An upright partition between the working space and the electronics of an enclosed laser engraver. Smoke is drawn through it.

- Datum: x from the centre plane, y rearward from the exhaust fan's inlet face, z up from the floor plate.
- Fan: 60 mm square, bore 57, holes on a 50 mm square, axis at z = 43. It hangs on this part.
- Floor: M3 threads at x = ±50, y = -4.
- Housing side walls: inner faces at x = ±101.6 at the floor and ±100 at z = 114; their front edges lie at y = -39.4 at the floor and -41 at the top.
- Sheet-metal tray above: underside at z = 114.
- Pillars, 8 mm across, stand behind the partition at x = ±89.5, y = -8.
- The moving head sweeps to x = ±74 and back to y = -15.5.
- Smoke, dust and stray laser light; flame retardant to V-0.
- 4,000 a year.

The partition has to step round the moving head, carry a fan and follow leaning walls. One moulding does all three, and 4,000 a year pays for the mould. ABS V0 meets the fire rating, with 2 mm walls. A V-0 rating holds only down to a stated thickness, so the grade must be one rated V-0 at 1.5 mm. The collar is drafted on both faces: it is 1.9 mm thick at its root and 1.6 mm at the fan. With an outer radius 0.3 mm smaller it would be down to 1.3 mm there, too thin for the rating.

The middle face stands at y = -11, clear of the head. Its ends turn forward to wings at y = -39, just behind the housing's wall edges. The corners have a 14 mm radius inside, because square ones would run into the pillars.

Ten slots, 2.4 mm wide, fill a 54 mm circle. Behind them a 9 mm collar leads the smoke into the fan, and four bosses of the same height take thread-forming screws.

The mould opens along y. Collar and bosses are therefore drafted that way, and the screw slots in the two feet are open to the rear, so they need no slide. The rim stays about 0.35 mm clear of the side walls and 0.3 mm or more under the tray.

The part in build123d (millimetres):

```python
"""Liner. The brief's datum lies at y = 66, z = 68 here."""

import math
from build123d import *

FOOT_H = 10
RISER_H = 55
BASE_Z, BASE_T = FOOT_H + RISER_H, 3
DECK = BASE_Z + BASE_T
BASE_HALF = 110
WALL, DRAFT = 2.4, 0.8
CORNER_X = 89
CORNER_R = 15  # at the foot
BAND = 182
LINER_T, LINER_FRONT, LINER_REAR, LINER_HALF, LINER_R = 2, 27, 55, 88, 14
GRILLE_Z, GRILLE_D, GRILLE_SLOTS, GRILLE_PITCH, GRILLE_SLOT = 111, 54, 10, 5.2, 2.4
LINER_TAB_X, LINER_TAB_Y = 50, 62
FAN_BOSS = 9
FAN_Y = LINER_REAR + LINER_T + FAN_BOSS
EXHAUST_FAN = dict(side=60, depth=15, pitch=50, hole=4.3, bore=57, hub=29, arm=2.4)
TRAY_Z = BAND
X = Vector(1, 0, 0)
Y = Vector(0, 1, 0)


def facing(point, way, across=None):
    """A place at point whose z points along way."""
    return Plane(point, across or (Y if abs(way.X) > 0.5 else X), way).location


def rear_plane(y):
    """A sketch plane at y, with x and z as its axes; it faces the front."""
    return Plane.XZ.offset(-y)


def corner_r(z):
    """The housing's corner radius at a height: it shrinks with the draft."""
    return CORNER_R - (z - DECK) * math.tan(math.radians(DRAFT))


def grille(d, count, pitch, width):
    """Upright slots that fill a circle."""
    with BuildSketch() as slots:
        for k in range(count):
            x = (k - (count - 1) / 2) * pitch
            with Locations((x, 0)):
                SlotOverall(round(2 * math.sqrt((d / 2) ** 2 - (abs(x) + width / 4) ** 2)), width, rotation=90)
    return slots.sketch


LINER_SCREW_AT = [(s * LINER_TAB_X, LINER_TAB_Y) for s in (-1, 1)]


def liner_front(offset=0.0, reach=BASE_HALF):
    """The plan of all that lies ahead of the liner's face, or of a face that much behind it."""
    lean = (LINER_REAR - LINER_FRONT) * math.tan(math.radians(3))
    half = [(reach, 0), (reach, LINER_FRONT + offset), (LINER_HALF + offset, LINER_FRONT + offset), (LINER_HALF + offset - lean, LINER_REAR + offset)]
    with BuildSketch() as plan:
        Polygon(*half, *[(-x, y) for x, y in half[::-1]], align=None)
        fillet(plan.vertices().group_by(Axis.Y)[-1], LINER_R + offset)
        fillet([v for v in plan.vertices() if abs(v.Y - LINER_FRONT - offset) < 0.01 and abs(v.X) < reach - 1], LINER_T + 0.6 - offset)
    return plan.sketch


FAN_HOLES = [(a * EXHAUST_FAN["pitch"] / 2, b * EXHAUST_FAN["pitch"] / 2) for a in (-1, 1) for b in (-1, 1)]

back, top = LINER_REAR + LINER_T, TRAY_Z - 0.3
edge = [CORNER_X + corner_r(z) - WALL - 0.3 for z in (DECK, top)]
with BuildPart() as liner:
    extrude(Plane.XY.offset(DECK) * liner_front(LINER_T), amount=top - DECK)
    extrude(Plane.XY.offset(DECK) * liner_front(), amount=top - DECK, mode=Mode.SUBTRACT)
    with BuildSketch(rear_plane(back)):  # its rim follows the housing, and is drafted toward the front
        Polygon((-edge[0] - 0.2, DECK), (edge[0] + 0.2, DECK), (edge[1] + 0.2, top), (-edge[1] - 0.2, top), align=None)
    extrude(amount=back - LINER_FRONT, taper=0.5, mode=Mode.INTERSECT)
    with BuildSketch(rear_plane(back)):  # collar up to the fan, where its draft leaves 1.6 for the V-0 rating
        with Locations((0, GRILLE_Z)):
            Circle(EXHAUST_FAN["bore"] / 2 + 1.7)
    extrude(amount=-FAN_BOSS, taper=1)
    with BuildSketch(rear_plane(back)):
        with Locations((0, GRILLE_Z)):
            Circle(EXHAUST_FAN["bore"] / 2 - 0.2)
    extrude(amount=-FAN_BOSS, taper=-1, mode=Mode.SUBTRACT)
    with BuildSketch(rear_plane(back)):  # bosses for the fan
        with Locations(*[(x, GRILLE_Z + z) for x, z in FAN_HOLES]):
            Circle(3.6)
    extrude(amount=-FAN_BOSS, taper=1)
    with Locations(*[facing((x, FAN_Y, GRILLE_Z + z), Y) for x, z in FAN_HOLES]):
        Hole(1.4, FAN_BOSS)
    with BuildSketch(rear_plane(back)):  # feet with open slots
        with Locations(*[(x, DECK + LINER_T / 2) for x, y in LINER_SCREW_AT]):
            Rectangle(12, LINER_T)
    extrude(amount=-2 * (LINER_TAB_Y - back), taper=0.5)
    with BuildSketch(Plane.XY.offset(DECK)):
        with Locations(*LINER_SCREW_AT):
            Circle(1.7)
            Trapezoid(3.8, 6, 88, rotation=180, align=(Align.CENTER, Align.MAX))
    extrude(amount=LINER_T, mode=Mode.SUBTRACT)
    with BuildSketch(rear_plane(back)):
        with Locations((0, GRILLE_Z)):
            add(grille(GRILLE_D, GRILLE_SLOTS, GRILLE_PITCH, GRILLE_SLOT))
    extrude(amount=LINER_T, mode=Mode.SUBTRACT)

result = liner.part
```
